A robot's leg arm is built from upright 2 mm acrylic sheets and needs stiffening against sideways pulls. The stiffener lies flat beneath them. Seen from above, with x = 0 at the arm's pivot, the beam runs forward to x = -63, where an upright plate continues at 30° for another 24.75 mm. Tabs 4 mm long and 2 mm thick point down from the beam at x = -10.5 and -58, and from the plate 12 mm past the bend. Two cheeks widen the beam to 6 mm near the pivot and end at x = -14. Around the pivot, beam and cheeks reach 2 mm lower, from x = -5.8 backward, and the stiffener must stop short of that step. Beside the wheel, the room from the beam's centre is 3.65 mm toward the body and 4.35 mm outward. The foot, 82 mm ahead of the pivot, can be pulled sideways with 4.2 N. Twenty a year are needed, left and right arms together.

The upright sheets are only 2 mm thick against a sideways pull, so the rib should take nearly all of it. Lying flat, a 2 mm acrylic strip works across its full width. It is laser-cut and cemented underneath.

The moment grows toward the pivot, and so does the rib: 4.5 mm wide at the bend, 6 mm at its root. The root width puts both cheeks on the rib and still leaves 0.65 mm to the body. Where the cheeks end, the moment is 4.2 x 68 = 286 N mm. The section modulus is 2 x 5.8²/6 = 11.2 mm³, so the stress is 26 MPa even without help from the beam. Acrylic breaks near 70 MPa.

Three slots of 4.3 x 2.3 mm take the tabs and hold the 30° bend true. At the slot near x = -58 the lever is short, and the stress is about 17 MPa. Turned over, the same piece fits the other arm.

The model, in CadQuery:

```python
"""Arm rib. Drawn for the right arm; the left one is the same piece turned over."""

from math import radians, tan
import cadquery as cq

LEFT, RIGHT = -1, 1
SIDES = (LEFT, RIGHT)
SHEET = 2  # cast sheet, picked to within 0.1
TAB_PLAY = 0.3
KINK_X, KINK = -63, 30
RIB_W, RIB_ROOT_W, RIB_ROOT_X = 4.5, 3 * SHEET, -6
RIB_TAB, BEAM_TABS_X, PLATE_TAB_X = 4, (-10.5, -58), -12  # the tabs stand where their slots weaken the rib least
TOWER_X = -15.5
TOWER_W = 18.5
PLATE_END = TOWER_X - TOWER_W / 2


def point(place, x=0, y=0, z=0):
    return (place * cq.Location((x, y, z))).toTuple()[0]


kink = cq.Location((KINK_X, 0, 0), (0, 0, KINK))
mitre = RIB_W / 2 * tan(radians(KINK / 2))
left, right = ([(RIB_ROOT_X, side * RIB_ROOT_W / 2), (KINK_X - side * mitre, side * RIB_W / 2), point(kink, PLATE_END, side * RIB_W / 2)[:2]] for side in SIDES)

beam_slots = (
    cq.Workplane("XY")
    .pushPoints([(x, 0) for x in BEAM_TABS_X])
    .rect(RIB_TAB + TAB_PLAY, SHEET + TAB_PLAY)
    .extrude(SHEET, both=True)
)
plate_slot = (
    cq.Workplane(cq.Plane(kink))
    .center(PLATE_TAB_X, 0)
    .rect(RIB_TAB + TAB_PLAY, SHEET + TAB_PLAY)
    .extrude(SHEET, both=True)
)
rib = (
    cq.Workplane("XY")
    .polyline([*right, *reversed(left)])  # it widens toward the pivot, as the sideways moment grows
    .close()
    .extrude(SHEET / 2, both=True)
    .cut(beam_slots)
    .cut(plate_slot)
)

result = rib
```
